We need 600 pins a year for a swivel from which a loaded beam hangs under a rail bogie.

Measure down from the top of the bogie's base plate. The plate is 5 mm thick and the pin is fixed in it for good. A bronze bush in the beam has a 17 mm bore; its flange starts at 25 mm and its lower end is at 45 mm. Below it a thrust bearing of 17 mm bore ends at 56.5 mm. It rests on a washer 6 mm thick with a 13 mm hole, and an M12 lock nut 14.4 mm high goes under that.

The beam turns 35 degrees each way. It may lift by no more than 1 mm, and tightening the nut mustn't squeeze the bearing. The pull is up to 700 N. Braking bends the pin with 52 N m at the bush. A rare blow on the rail's end buffer bends it harder, by an amount that we'll only know from a test. It works in damp air.

The bush, bearing and nut set most diameters, so this is a stepped pin turned from S355, which also welds well to the plate. A head 34 mm across and 4 mm thick sits on top of the plate and carries the pull even if the weld should crack. Bare S355 rusts in damp air, so head and neck are painted once the pin is welded in. Journal and thread are greased instead, as paint could fill the journal's 0.1 mm of play.

The neck is 25 mm thick and ends at 24.4 mm, so the bush's flange can rise 0.6 mm before it touches. The journal is 16.9 mm, a running fit in the 17 mm bush. It ends at 56.5 mm in a shoulder. The nut clamps the washer against this shoulder, so the bearing stays free however hard the nut is tightened. The M12 end is 24 mm long, enough for washer and nut at 20.4 mm.

Braking's 52 N m on the journal's 474 mm³ gives 110 MPa, well below the steel's 355. What is left is the reserve for a buffer blow, which has to be tested.

The corner between neck and journal has a radius of 0.5 mm. With a radius of only 0.1 mm there, the stress would peak at about 3.5 times 110, or 385 MPa, at every stop, and could start a crack. The 0.5 mm radius lowers the peak to about 2.3 times 110, or 250 MPa, and clears the 0.5 mm chamfer in the bush's mouth.

The part in build123d (millimetres):

```python
"""Swivel pin. Head, neck, journal and an M12 end. The lock nut clamps its washer on the journal's shoulder, which sets the play."""

import math
from build123d import *

BEAM_H = 102
SHEET = 1
NECK_H = 20
NECK_D = 25
BASE_T = 5
PIN_D = 17
PIN_HEAD_D = 34
PIN_HEAD_T = 4
PIN_THREAD = 12
PIN_THREAD_L = 24
PIN_PLAY = 0.6
BOSS_L = 22
BOSS_RECESS = 1.5
BUSH_FLANGE_T = 2
BUSH_PLAY = 0.1
THRUST_H = 9
SHELF_Z = BEAM_H - SHEET
THRUST_Z = SHELF_Z - BOSS_L + BOSS_RECESS - THRUST_H
BREAK = 0.5  # lead-in chamfer
NECK_FILLET = 0.5  # between journal and neck, against cracks; no larger than the chamfer in the bush's mouth


def outline(*corners):
    """A face through corners (x, y), or (x, y, radius) where one is rounded."""
    spots, runs = [Vector(*c[:2]) for c in corners], []
    for k, corner in enumerate(corners):
        here = spots[k]
        if len(corner) < 3 or not corner[2]:
            runs.append([here])
            continue
        back, on = (spots[k - 1] - here).normalized(), (spots[(k + 1) % len(spots)] - here).normalized()
        half = math.acos(back.dot(on)) / 2
        cut = corner[2] / math.tan(half)
        runs.append([here + back * cut, here + (back + on).normalized() * corner[2] * (1 / math.sin(half) - 1), here + on * cut])
    edges = []
    for run, following in zip(runs, runs[1:] + runs[:1]):
        if len(run) == 3:
            edges.append(Edge.make_three_point_arc(*run))
        if (following[0] - run[-1]).length > 1e-6:
            edges.append(Edge.make_line(run[-1], following[0]))
    face = Face(Wire(edges))
    return face if face.normal_at().Z > 0 else -face


def section(*corners):
    """Half the section of a turned piece, from corners (radius, z)."""
    return Plane.XZ * outline(*corners)


PIN_Z = BEAM_H + NECK_H + SHEET + BASE_T  # the underside of the pin's head, above the beam's underside
PIN_NECK_END = SHELF_Z + BUSH_FLANGE_T + PIN_PLAY - PIN_Z
PIN_SHANK_END = THRUST_Z - PIN_Z
PIN_END = PIN_SHANK_END - PIN_THREAD_L

shank, thread = (PIN_D - BUSH_PLAY) / 2, PIN_THREAD / 2
with BuildPart() as pin:
    revolve(section((0, PIN_END), (thread - 1, PIN_END), (thread, PIN_END + 1), (thread, PIN_SHANK_END), (shank - 0.3, PIN_SHANK_END), (shank, PIN_SHANK_END + 1), (shank, PIN_NECK_END, NECK_FILLET),
                    (NECK_D / 2 - BREAK, PIN_NECK_END), (NECK_D / 2, PIN_NECK_END + BREAK), (NECK_D / 2, 0), (PIN_HEAD_D / 2, 0), (PIN_HEAD_D / 2, PIN_HEAD_T), (0, PIN_HEAD_T)), Axis.Z)

result = pin.part
```
